Part: the fixed half of a door hinge on an outdoor cabinet. Two hinges, 161 mm apart, carry the door.

Take all positions from the hinge axis and from the middle of the hinge's length.

- Pin: 4 mm, with 35 mm between its heads.
- The door's half has one knuckle in the middle, 17 mm long and 7.2 mm across.
- The cover's back, where this half is fixed, lies 2.1 mm behind the axis. The cover is cut away up to 4.3 mm from the axis, over a length of 41 mm. Above and below this cutout, the cover's edge comes within 1.6 mm of the axis.
- A gutter wall stands on the cover's back 24.2 mm from the axis.
- Load: the door weighs about 1 kg and its centre is 179 mm out, so each hinge is pulled or pushed sideways with 10 × 179 / 161 = 11 N.
- The door turns by at least 110°, by hand, in rain.
- The door has no earth wire: it is earthed through its hinges.
- 2,400 a year are needed.

A curled sheet hinge is enough for an 11 N pull. The leaf is cut from 1.5 mm DC01, which curls easily and spot-welds to the cover. It is powder-coated together with the cover.

The hinge is put together on its pin before its halves are welded to the cover and the door. Afterwards the pin, with its radius of 2 mm, couldn't slide in past the cover's edge, 1.6 mm from the axis. Cover and door are then coated with the pin in place, so that pin and bores stay bare where they touch, and earth the door. A coat of 0.08 mm in an open bore would insulate the door and take 0.16 mm of the pin's play. After baking, the door is swung to free the knuckles, and the pin is oiled against rust.

The bore is 4.2 mm, which gives the 4 mm pin 0.2 mm of play. Its radius equals the 2.1 mm from the axis to the cover's back. The flat leaf therefore runs straight into the curl, with no offset bend.

A gap of 17.6 mm takes the door's 17 mm knuckle with 0.3 mm at each side. Two knuckles of 8.7 mm remain, and with the door's knuckle between them they take up the pin's 35 mm.

The curl isn't closed by a weld. The pull acts 2.85 mm from the middle of the sheet, so it bends the two knuckles by only 11 × 2.85 / 6.5 = 5 MPa.

The leaf ends 22 mm from the axis, 2 mm short of the gutter wall, and leaves a flat for two spot welds.

The model, in FreeCAD:

```python
"""Cover leaf."""

import math

import FreeCAD as App
import Part
from FreeCAD import Vector

COVER_T = 1.5
KNUCKLE_R, HINGE_L, KNUCKLE_L, LEAF_W = 2.1, 35, 17, 22


def turned(point, angle, about=(0, 0)):
    """A point of a plane, turned anticlockwise about another."""
    a = math.radians(angle)
    x, y = point[0] - about[0], point[1] - about[1]
    return (about[0] + x * math.cos(a) - y * math.sin(a),
            about[1] + x * math.sin(a) + y * math.cos(a))


def leaf_section(side):
    """A hinge leaf that runs off to that side from its curled knuckle."""
    outer = KNUCKLE_R + COVER_T

    def on_knuckle(radius, angle):
        x, z = turned((0, -radius), side * angle)
        return Vector(x, 0, z)

    # the curl is open over the first 70 degrees from the bottom
    middle = (70 + 360) / 2
    outer_foot, inner_foot = Vector(0, 0, -outer), Vector(0, 0, -KNUCKLE_R)
    outer_tip, inner_tip = on_knuckle(outer, 70), on_knuckle(KNUCKLE_R, 70)
    outer_end = Vector(side * LEAF_W, 0, -outer)
    inner_end = Vector(side * LEAF_W, 0, -KNUCKLE_R)

    edges = [
        Part.LineSegment(outer_foot, outer_end).toShape(),
        Part.LineSegment(outer_end, inner_end).toShape(),
        Part.LineSegment(inner_end, inner_foot).toShape(),
        Part.Arc(inner_foot, on_knuckle(KNUCKLE_R, middle), inner_tip).toShape(),
        Part.LineSegment(inner_tip, outer_tip).toShape(),
        Part.Arc(outer_tip, on_knuckle(outer, middle), outer_foot).toShape(),
    ]
    return Part.Face(Part.Wire(edges))


def make_cover_leaf():
    section = leaf_section(1).translated(Vector(0, -HINGE_L / 2, 0))
    leaf = section.extrude(Vector(0, HINGE_L, 0))
    gap = KNUCKLE_L + 0.6
    return leaf.cut(Part.makeBox(9, gap, 10, Vector(-9 / 2, -gap / 2, -10 / 2)))


result = make_cover_leaf()
Part.show(result)
```
